Four of these per machine, so 1,200 a year. They hang an open basin under the lid of a disinfectant tank.

The lid's underside is 76 mm above the top of the basin's brim. The four points form a rectangle of 188 x 200 mm. M5 screws come from both sides: down through the 12 mm lid, reaching 12 mm past it, and up through the 3 mm brim, reaching 13 mm past it. At each point the brim is flat for 20 mm across, from 10 mm inside the screw's axis to 10 mm outside.

Basin, liquid and everything fixed to it come to about 6 kg; count three times that when the robot drops off a door sill. The parts stand in dense fog of peroxide or similar all their lives.

Load hardly matters here. 6 kg × 9.81 × 3 / 4 is 44 N on each hanger. A 12 mm rod with an M5 thread in it still has 93 mm² of section, so it sees 0.5 MPa. The fog decides the material: PVC rod does not corrode and needs no coating.

Each hanger is a plain turned rod, 76 mm long, which sets the basin's height without adjustment. 12 mm diameter sits inside the 20 mm flat of the brim with 4 mm to spare on each side.

Both ends are tapped M5, 16 mm deep, so neither screw bottoms. The two ends are alike, and the fitter cannot put one in upside down. A 0.5 mm chamfer breaks the edges.

CAD program (FreeCAD, mm):

```python
"""Basin hanger."""

import FreeCAD as App
import Part
from FreeCAD import Vector

LID_Z = 724
BASIN_RIM = 648
HANGER_D = 12


def drill(shape, places, d, depth=6):
    """Holes along z at the places, depth to each side of them."""
    for place in places:
        shape = shape.cut(Part.makeCylinder(d / 2, 2 * depth, place - Vector(0, 0, depth)))
    return shape


POST_THREAD = {5: 16, 6: 16, 8: 21}


def tapped_ends(shape, length, size, thread):
    """A tapped hole in each end of a post: thread deep, and drilled four pitches further."""
    pitch = {5: 0.8, 6: 1, 8: 1.25}[size]
    ends = [Vector(0, 0, 0), Vector(0, 0, length)]
    shape = drill(shape, ends, size, depth=thread)
    return drill(shape, ends, round(size - pitch + 0.01, 1), depth=thread + 4 * pitch)


HANGER_LENGTH = LID_Z - BASIN_RIM

r = HANGER_D / 2
hanger = Part.makeCylinder(r, HANGER_LENGTH)
hanger = hanger.makeChamfer(0.5, [e for e in hanger.Edges if isinstance(e.Curve, Part.Circle)])
hanger = tapped_ends(hanger, HANGER_LENGTH, 5, POST_THREAD[5])

result = hanger
Part.show(result)
```
